- Connects an eccentric on a sewing head's crankshaft to the rocker that feeds the cloth.
- The eccentric is steel, 24.96 mm in diameter and 16.5 mm long, with a throw of 2.1 mm. It is slid in sideways during assembly.
- At the other end is a steel pin, 11.96 mm in diameter. It has 5.4 mm free between the rocker's face and its own 16 mm head.
- The pin is moved along a curved slot to change the stitch. The slot's radius is 72 mm about the crankshaft, and the rocker's middle position must not shift as the pin moves.
- Push and pull reach about 650 N at the longest stitch and about 240 N at the usual one, at 2,200 rpm. The cloth's drag makes 260 N and 130 N of this; the rest comes from swinging the feed bar, its dog and the rocker.
- Oil drips from a wick above the eccentric. The pin has no wick.
- 400 a year are needed.

The slot is an arc of 72 mm about the crankshaft, so the eyes must be 72 mm apart: the pin can then slide along it without moving the rocker's middle position.

Both ends run on steel, so I cut the whole rod from phosphor bronze plate and ream the eyes. It needs no separate bushes. Because the eccentric enters from the side, the large eye can be a closed ring with no split or screws.

The plate is 5 mm thick, which leaves 0.4 mm of side play on the pin. At 650 N the pin's eye carries 650 / (12 × 5) = 10.8 MPa and the eccentric's 5.2 MPa; at the usual stitch's 240 N these fall to 4.0 and 1.9 MPa.

The walls are 3.5 mm round the eccentric and 3 mm round the pin. The web between them tapers, with 6 mm fillets where it meets the eyes. A 2 mm hole in the top of each eye lets oil in. The wick feeds only the eccentric's, so the pin's must be oiled by hand.

The model, in CadQuery:

```python
"""Feed rod, drawn flat: the eccentric's eye is at the origin, the pin's lies toward +X, and +Y is up in the machine."""

from math import acos, cos, sin

import cadquery as cq

SMALL_ECCENTRIC_D = 25
OIL_D = 2
FEED_ROD = 72
STITCH_PIN_D = 12

THICKNESS = 5
EYES = [(0, SMALL_ECCENTRIC_D / 2 + 3.5, SMALL_ECCENTRIC_D), (FEED_ROD, 9, STITCH_PIN_D)]

# The tapered web between the two eyes, tangent to radii 7 and 4.5
lean = acos((7 - 4.5) / FEED_ROD)
x0, y0 = 7 * cos(lean), 7 * sin(lean)
x1, y1 = FEED_ROD + 4.5 * cos(lean), 4.5 * sin(lean)
link = (
    cq.Workplane("XY")
    .polyline([(x0, -y0), (x1, -y1), (x1, y1), (x0, y0)])
    .close()
    .extrude(THICKNESS)
)
for x, r, d in EYES:
    link = link.union(cq.Workplane("XY").center(x, 0).circle(r).extrude(THICKNESS))

# Inside corners where the web meets the eyes
link = (
    link.edges("|Z")
    .edges(cq.selectors.BoxSelector((10, -10, -1), (70, 10, THICKNESS + 1)))
    .fillet(6)
)

# Bores, each with an oil hole from the top (+Y)
for x, r, d in EYES:
    link = link.cut(cq.Workplane("XY").center(x, 0).circle(d / 2).extrude(THICKNESS))
    link = link.cut(
        cq.Workplane("XZ", origin=(x, 0, THICKNESS / 2)).circle(OIL_D / 2).extrude(-(r + 2))
    )

result = link
```
